This block stops the upper arm of a robot at both ends of its swing. Two replaceable crush cups on it take the blow.

Datum: the shoulder axis and the vertical face that the block sits on, with y straight down.

- In the face: two M12 threads at x ±12, y 153, and two 12 mm H7 dowel holes, 18 mm deep, at x ±33, y 153, each with its axis in a zone of 0.02 mm diameter at true position. The dowels are 36 mm long.
- A ring of screw heads stands 10 mm proud of the face, between 112 and 128 mm radius.
- The arm's hub, 113 mm in radius, turns from 13 mm above the face outwards.
- Each cup is 22 mm across and 40 mm long, and is held by an M6 screw. Its free end must lie on 128 mm radius, 38° from straight down, square to the arm's lug. The lugs start 14 mm above the face.

Peak drive force is 32 kN; a crash gives 44 kN. Dust and spray reach it. Make 300 a year.

A 40 mm cup on a 128 mm radius spans 18°, so its seat lies 20° from straight down. I tilt each seat 9° from the radius there, which sets the cup along its chord and its far end square to the lug.

The cups' centres are 24.5 mm above the face. That puts almost the whole cup end on the lug and keeps the tilting lever short. The block is 36 mm thick, just enough to back the cup.

In a crash the thrust passes about 7 mm from the midpoint of the dowels, so they share it almost evenly: 44 kN / (2 × 113 mm²) = 195 MPa of shear on average. The offset also turns the block, which adds 44 kN × 7.4 mm / 66 mm = 4.9 kN, at 61° to the thrust, to one dowel's 22 kN. That makes 24.8 kN, or 219 MPa, which a hardened dowel bears. Their holes are blind, 19 mm deep, and reamed to H7 with their axes in the same 0.02 mm diameter zone at true position, so that the block goes on and both dowels take their share. The M12 screws hold the block down, with their heads sunk 10 mm.

An 11 mm relief under the inner part bridges the ring of screw heads. The inner edge follows a 116 mm radius and clears the hub.

S235 flat bar is thick enough here to need no stronger steel. It is milled, tapped in a jig for the cups and painted.

The model, in CadQuery:

```python
"""Shoulder stop."""

import math
import cadquery as cq

CLEARANCE = {3: 3.4, 4: 4.5, 5: 5.5, 6: 6.6, 8: 9, 10: 11, 12: 13.5}
COUNTERBORE = {5: 9.5, 6: 11, 8: 14, 10: 18, 12: 20}
SHOULDER_BUFFER = (22, 14, 40, 6)
SHOULDER_STOP_DOWEL = (12, 36)
STOP_R, STOP_HALF, STOP_FOOT, STOP_T = (116, 140), 20, (44, 165), 36  # shoulder stop: radii and half angle of its faces, corner of its foot
STOP_SCREW_X, STOP_DOWEL_X, STOP_SCREW_R, STOP_RELIEF = 12, 33, 153, (134, 11)  # it reaches over the ring of screw heads
STOP_BUFFER_R, STOP_BUFFER_Z = sum(STOP_R) / 2, 24.5
STOP_BUFFER_TURN = math.degrees(math.asin(SHOULDER_BUFFER[2] / 2 / STOP_BUFFER_R))  # each cup lies on a chord of that circle


def polar(radius, angle):
    """A point of a sketch, turned from +y toward +x."""
    return radius * math.sin(math.radians(angle)), radius * math.cos(math.radians(angle))


STOP_SCREWS, STOP_DOWELS = ([(side * x, STOP_SCREW_R) for side in (-1, 1)] for x in (STOP_SCREW_X, STOP_DOWEL_X))

# About the shoulder axis, with y downward: the two cups' faces on a foot.
middle = cq.Vector(*polar(STOP_BUFFER_R, STOP_HALF))
along = cq.Vector(*polar(1, STOP_HALF + STOP_BUFFER_TURN))
inner = middle - along * (STOP_R[1] - STOP_R[0])
outer = middle + along * (STOP_R[1] - STOP_BUFFER_R + 1)
half = [(inner.x, inner.y), (outer.x, outer.y), STOP_FOOT]

piece = (
    cq.Workplane("XY")
    .polyline(half + [(-x, y) for x, y in half[::-1]])
    .close()
    .extrude(STOP_T)
    .cut(cq.Workplane("XY").circle(STOP_R[0]).extrude(STOP_T))
    .edges("|Z")
    .fillet(2)
)

# relief
piece = piece.cut(
    cq.Workplane("XY", origin=(0, STOP_RELIEF[0] - 15, 0))
    .rect(2 * STOP_FOOT[0] + 12, 30)
    .extrude(STOP_RELIEF[1])
)

# stop screws
piece = (
    piece.copyWorkplane(cq.Workplane("XY", origin=(0, 0, STOP_T)))
    .pushPoints(STOP_SCREWS)
    .cboreHole(CLEARANCE[12], COUNTERBORE[12], 10)
)

# dowel holes
piece = piece.cut(
    cq.Workplane("XY")
    .pushPoints(STOP_DOWELS)
    .circle(SHOULDER_STOP_DOWEL[0] / 2)
    .extrude(SHOULDER_STOP_DOWEL[1] / 2 + 1)
)

# cup screws
for side in (-1, 1):
    face = cq.Plane(
        origin=(side * middle.x, middle.y, STOP_BUFFER_Z),
        xDir=(0, 0, 1),
        normal=(side * along.y, -along.x, 0),
    )
    piece = piece.cut(cq.Workplane(face).circle(SHOULDER_BUFFER[3] / 2).extrude(-10))

result = piece
```
